A 13.5 kg inspection crawler skids and drives on these tyres in wet sewers of 250 to 600 mm bore, four to a machine and 1200 a year. The wheel's back lies 51.5 mm from the crawler's mid-plane, and its axle must stand 60 mm above a flat floor. From that back outward, the steel rim is 84 mm across for 3 mm, tapers to 70 mm at 24.5 mm, and ends at 27.5 mm. The next wheel's axle is 98 mm away; that wheel is 61 mm across up to 20 mm from the back and 80 mm beyond. Peak drive torque is 6 N m.

In a round pipe a square tyre would ride on its outer edge. This one is 120 mm across near its back and then curves down with a 20 mm radius to 86 mm at the outer side, so some part of the crown meets the wall in every bore asked for. The same curve clears the larger part of the next wheel by about 3 mm.

Natural rubber is pressed and vulcanised straight onto the rim. The peak torque puts about 6 / 0.0385 = 156 N on some 6800 mm² of bond, or 0.023 MPa.

The tread is 3 mm deep and has 16 pitches of wishbones, diamonds, shoulder blocks and oval studs. All their flanks run parallel to the axle, and the largest diameter lies 3 mm from the back. The mould therefore parts there and opens along the axle, without side slides.

CAD program (FreeCAD, mm):

```python
"""End tyre."""

import math
import FreeCAD as App
import Part
from FreeCAD import Vector

UP = Vector(0, 0, 1)


def sin(angle):
    return math.sin(math.radians(angle))


def cos(angle):
    return math.cos(math.radians(angle))


WHEEL_W = 27.5
TYRE_D = 120
RIM_BACK_D = 84
RIM_D = 70
TREAD_PITCHES, TREAD_DEPTH = 16, 3


def along_z(face, z0, z1):
    """Extrudes a face in (x, y)."""
    return face.translated(UP * min(z0, z1)).extrude(UP * abs(z1 - z0))


TYRE_PARTING = 3


def tyre_section(sunk):
    """The crown tapers outward to suit the pipe wall; sunk gives the floor of the tread."""
    r = TYRE_D / 2 - sunk
    points = [Vector(x, 0, z) for x, z in (
        (43 - sunk, WHEEL_W - 0.8 - sunk / 3),
        (RIM_D / 2, WHEEL_W - 0.6),
        (RIM_D / 2, WHEEL_W - 3),
        (RIM_BACK_D / 2, 3),
        (RIM_BACK_D / 2, 0),
        (r - 3 + sunk / 2, 0),
        (r, TYRE_PARTING),
        (r - 0.2, 9),
    )]
    # The crown arc leaves the side wall along the tangent; its middle lies halfway between tangent and chord.
    start, end = points[-1], points[0]
    chord = end - start
    tangent = Vector(-0.1, 0, 1)
    toward = tangent * (1 / tangent.Length) + chord * (1 / chord.Length)
    middle = start + toward * (chord.Length ** 2 / (2 * toward.dot(chord)))
    crown = Part.Arc(start, middle, end).toShape()
    return Part.Face(Part.Wire(Part.makePolygon(points).Edges + [crown]))


def tyre_body(sunk, seam):
    """Revolves the section, starting at the angle seam."""
    body = tyre_section(sunk).revolve(Vector(0, 0, 0), UP, 360)
    return body.rotated(Vector(0, 0, 0), UP, seam)


step = 360 / TREAD_PITCHES
# Tread blocks as (radius, part of a pitch): a wishbone that opens toward the shoulder, a diamond between two wishbones, and a shoulder block. An oval stud stands in each wishbone.
wishbone = [(61, 0.19), (59.2, 0.19), (52.5, 0.43), (44, 0.43), (44, 0.27), (51, 0.25), (56.5, 0)]
diamond = [(61, 0.17), (59, 0.17), (54.5, 0)]
shoulder = [(42, 0.12), (45, 0.12), (46.5, 0)]

# The shoulder blocks and the studs rise from within the core.
tread = []
for half, phase, z0 in ((wishbone, 0, 0), (diamond, 0.5, 0), (shoulder, 0, 9)):
    block = half + [(r, -a) for r, a in reversed(half[:-1])]
    points = [Vector(r * cos((phase + a) * step), r * sin((phase + a) * step), 0) for r, a in block]
    tread.append(along_z(Part.Face(Part.makePolygon(points + points[:1])), z0, WHEEL_W))

stud_r = 4.5 / 2
x0, x1 = 50.5 - (5.5 - 4.5) / 2, 50.5 + (5.5 - 4.5) / 2
stud = Part.Wire([
    Part.LineSegment(Vector(x0, -stud_r, 0), Vector(x1, -stud_r, 0)).toShape(),
    Part.Arc(Vector(x1, -stud_r, 0), Vector(x1 + stud_r, 0, 0), Vector(x1, stud_r, 0)).toShape(),
    Part.LineSegment(Vector(x1, stud_r, 0), Vector(x0, stud_r, 0)).toShape(),
    Part.Arc(Vector(x0, stud_r, 0), Vector(x0 - stud_r, 0, 0), Vector(x0, -stud_r, 0)).toShape(),
])
tread.append(along_z(Part.Face(stud), 9, WHEEL_W))

# One pitch is trimmed to the crown, then repeated. The seams stay clear of the faces between and on the blocks.
crown_body = tyre_body(0, 180)
pitch = [solid for block in tread for solid in block.common(crown_body).Solids]
blocks = [solid.rotated(Vector(0, 0, 0), UP, i * step) for i in range(TREAD_PITCHES) for solid in pitch]
tyre = tyre_body(TREAD_DEPTH, 0.2 * step).multiFuse(blocks).removeSplitter()

result = tyre
Part.show(result)
```
